Wheels for a 390 g classroom robot are made of two equal halves that close inside a rubber tyre. Design the half. There are two wheels, so 40,000 halves a year.

All sizes are from the wheel's axis and its middle plane.
- Tyre: 15 mm wide, 44 mm outside, bore 37.2 mm when loose. It must not creep off sideways.
- Axle: 4.0 mm round with two flats 3.0 mm apart. It must hold by a hand press and carry 0.068 N m per half.
- On the driven wheel, 6 mm shaft ends stop against the hub 9.5 mm from the middle plane. Each may carry a moulding mark up to 0.6 mm high, 2.3 mm from the axis, facing a flat of the axle.
- A gear case stands 10.2 mm from the middle plane.
- Radial load is 2.5 N per half. Children assemble it without glue or screws.

Two identical halves mean one mould, so each half carries both sexes of joint: two 2.62 mm pins and two 2.6 mm sockets, all 12 mm from the axis at 90 degrees to each other. Turned over, each pin meets a socket.

The rim is 38 mm across at the flange and stretches the tyre by 0.8 mm. A 42 mm flange, 2 mm thick, holds the tyre from the side. The outer face lies at 9.5 mm, where the shaft stops, and 0.7 mm clear of the gear case. A pocket 0.6 mm deep takes the moulding mark.

The axle's bore is tight by 0.02 mm over 3.2 mm behind its lead-in, or 2.9 mm where the pocket cuts into the flats, then widens, so the press stays light. At 0.068 N m the loaded halves of the flats see about 13 MPa on average.

The piece is ABS, injection moulded as an open cup with walls of about 1.5 mm, and parts under the flange.

The part in CadQuery (millimetres):

```python
"""Hub half. Two of these close on each other at z = 0, inside the tyre."""

import math
import cadquery as cq

THICK = 3
HOLE = 3.2
GRIP = 0.02  # interference of a peg or an axle, on the diameter: about 25 N by hand for a round peg, and elastic, so that blocks part and join again
PEG_NOSE, PEG_TAPER = 1.1, 0.04  # a peg's tapered end, and what its radius loses there
LEAD_IN = 0.3
RIB = 1
DRAFT = 0.6
GATE_ROOM = 0.6  # over a gate, for its vestige
RUN = 0.2  # running clearance, on the diameter
SIDES = (-1, 1)  # either side of the wheel's axis
TYRE_W = 15
RIM_R, FLANGE_R, HUB_W, HUB_WALL, HUB_BOSS = 19, 21, 19, 1.5, 6.8
HUB_POCKET = (6.2, 1.8)  # beside the axle's flats, for the vestige of the output shaft's gate
HUB_PIN, HUB_PIN_R, HUB_SOCKET, AXLE_SEAT = 2.6, 12, 5, 3.5
RIM_DRAFT = 1
AXLE_D, AXLE_FLATS = 4, 3


def polar(r, degrees):
    return r * math.cos(math.radians(degrees)), r * math.sin(math.radians(degrees))


def peg(length=THICK, hole=HOLE):
    """A plain round peg on the XY plane, with a tapered end and a lead-in."""
    full, slim = (hole + GRIP) / 2, (hole + GRIP) / 2 - PEG_TAPER
    return turned((0, 0), (full, 0), (full, length - PEG_NOSE), (slim, length - LEAD_IN), (slim - LEAD_IN, length), (0, length))


def post(d, height, draft=DRAFT):
    """A drafted boss or core pin on the XY plane, d across at its root."""
    tip = d / 2 - height * math.tan(math.radians(draft))
    return turned((0, 0), (d / 2, 0), (tip, height), (0, height))


def hanging(part, x, y, z):
    return part.rotate((0, 0, 0), (1, 0, 0), 180).translate((x, y, z))


def axle_section(plane, more=0.0):
    """Kit axle, 4 mm with two flats."""
    r, x = (AXLE_D + more) / 2, (AXLE_FLATS + more) / 2
    y = math.sqrt(r**2 - x**2)
    return (
        plane.moveTo(x, -y)
        .lineTo(x, y)
        .threePointArc((0, r), (-x, y))
        .lineTo(-x, -y)
        .threePointArc((0, -r), (x, -y))
        .close()
    )


def keyed_bore(length):
    """For an axle, from z = 0 up: a straight seat that grips it, then a guide that widens; the flats carry the torque"""
    rise = length - AXLE_SEAT
    widening = 2 * rise * math.tan(math.radians(DRAFT))
    seat = axle_section(cq.Workplane("XY"), -GRIP).extrude(AXLE_SEAT)
    guide = axle_section(cq.Workplane("XY", origin=(0, 0, AXLE_SEAT)), -GRIP)
    guide = axle_section(guide.workplane(offset=rise), widening - GRIP).loft()
    return seat.union(guide)


def axle_mouth():
    """The lead-in of a keyed bore that goes down from z = 0."""
    lead = axle_section(cq.Workplane("XY"), 2 * LEAD_IN)
    return axle_section(lead.workplane(offset=-2 * LEAD_IN), -2 * LEAD_IN).loft()


def turned(*profile):
    """A solid of revolution about z, from (r, z) corners."""
    return cq.Workplane("XZ").polyline(profile).close().revolve(360, (0, 0, 0), (0, 1, 0))


ceiling = HUB_W / 2 - HUB_WALL
hub = (
    cq.Workplane("XY", origin=(0, 0, TYRE_W / 2))
    .circle(FLANGE_R)
    .extrude((HUB_W - TYRE_W) / 2)
    .faces(">Z")
    .edges()
    .fillet(HUB_WALL)
    .union(hanging(post(2 * RIM_R, TYRE_W / 2, RIM_DRAFT), 0, 0, TYRE_W / 2))
    .cut(post(2 * (RIM_R - HUB_WALL), ceiling, RIM_DRAFT))
    .union(hanging(post(HUB_BOSS, ceiling), 0, 0, ceiling))
    .cut(hanging(keyed_bore(HUB_W / 2), 0, 0, HUB_W / 2))
    .cut(axle_mouth().translate((0, 0, HUB_W / 2)))
    .cut(
        cq.Workplane("XY", origin=(0, 0, HUB_W / 2 - GATE_ROOM))
        .box(*HUB_POCKET, GATE_ROOM, centered=(True, True, False))
    )
)
for s in SIDES:  # two pins and two sockets
    pin, socket = polar(s * HUB_PIN_R, 45), polar(s * HUB_PIN_R, -45)
    hub = (
        hub.union(hanging(post(HUB_PIN + RIB, ceiling), *pin, ceiling))
        .union(hanging(peg(hole=HUB_PIN), *pin, 0))
        .union(hanging(post(HUB_SOCKET, ceiling), *socket, ceiling))
        .cut(cq.Workplane("XY").center(*socket).circle(HUB_PIN / 2).extrude(THICK))
        .cut(post(HUB_PIN, ceiling - THICK - RIB).translate((*socket, THICK)))
    )

# the inside corners at the ceiling, within the rim
corners = cq.selectors.BoxSelector(
    (-RIM_R, -RIM_R, ceiling - RUN), (RIM_R, RIM_R, ceiling + RUN), boundingbox=True
)
result = hub.edges(corners).fillet(HUB_WALL / 2)
```
